To stop a tall electrical rack from leaning front to back, we want three braces on each side between its front and rear posts. That is six per rack, 72 a year.

The posts are 50 mm square tube, 815 mm apart. Across the rack, measured from its centre plane, they reach from 243 to 293 mm. A side panel's folded edge comes in to 271 mm.

A vertical copper earth bar, 25 x 5 mm and 1.5 kg, is fixed to the inner faces of two braces with M5 screws, 242.5 mm behind the middle of the span. It must not stand further in than the posts, because equipment slides past.

The braces are welded to the posts. The loaded rack weighs about 250 kg and is not moved when full.

The room across the rack decides the section. The earth bar takes 5 mm behind the post's inner face at 243 mm, and the side panel's edge is at 271 mm, so 23 mm is left. A tube 20 mm wide, set from 250 to 270 mm, leaves 2 mm on the bar's side and 1 mm on the panel's. Only the heads of the bar's screws stand slightly further in than the posts.

Its height is free, and height is what resists leaning, as the welded corners bend in that plane. I make it 50 mm, with a 2 mm wall, in S235 like the frame round it.

It is sawn square to 815 mm and fits between the posts without notching. Only its top, bottom and inner face are welded: the panel's edge runs 1 mm from the posts, and a bead on the outer face would hold it off. The top and bottom beads take most of the bending. One M5 thread in the inner face, 242.5 mm from the middle, holds the earth bar. Every brace gets this hole, although only two use it: it keeps all six alike, and lets the air out while the ends are welded. The rack is powder coated as a whole, but on the two braces that carry the bar the thread is plugged and the face under the bar masked, so that the bar lies on bare steel and earths the frame.

CAD program (build123d, mm):

```python
"""Rack brace.

The origin is the brace's middle, 260 mm from the rack's centre plane. -X faces into the rack,
+Y points to its rear and Z is up; on the rack's other side the brace is turned half round Z.
"""

import math
from build123d import *

TUBE = 50
RACK_D = 915
RACK_WALL = 2
BRACE_W = 20
EARTH_BAR_Y = 700
CENTRE, CUT = [(0, 0)], Mode.SUBTRACT


def spot(axis, u, v, along):
    return {"Z": (u, v, along), "X": (along, u, v), "Y": (u, along, v)}[axis]


def raise_sketch(sketch, a, b, axis="Z", mode=Mode.ADD):
    plane = {"Z": Plane.XY.offset(a), "X": Plane.YZ.offset(a), "Y": Plane.XZ.offset(-a)}[axis]
    extrude(plane * sketch, amount=abs(b - a), dir=spot(axis, 0, 0, math.copysign(1, b - a)), mode=mode)


def boss(d, a, b, at=CENTRE, axis="Z", mode=Mode.ADD):
    with BuildSketch() as section:
        with Locations(*at):
            Circle(d / 2)
    raise_sketch(section.sketch, a, b, axis, mode)


def drill(d, a, b, at=CENTRE, axis="Z"):
    boss(d, a, b, at, axis, CUT)


def pad(wide, long, radius, a, b, at=CENTRE, axis="Z", mode=Mode.ADD, rim=0):
    """A rectangle with round corners; with rim, only a band of that width inside its outline."""
    with BuildSketch() as section:
        with Locations(*at):
            RectangleRounded(wide, long, radius) if radius else Rectangle(wide, long)
            if rim:
                RectangleRounded(wide - 2 * rim, long - 2 * rim, radius - rim, mode=CUT)
    raise_sketch(section.sketch, a, b, axis, mode)


RACK_BAY = RACK_D - 2 * TUBE
EARTH_BAR_SEAT = EARTH_BAR_Y - RACK_D / 2

with BuildPart() as part:
    pad(BRACE_W, TUBE, RACK_WALL + 2, -RACK_BAY / 2, RACK_BAY / 2, axis="Y", rim=RACK_WALL)
    drill(5, -BRACE_W / 2, 0, [(EARTH_BAR_SEAT, 0)], "X")

result = part.part
```
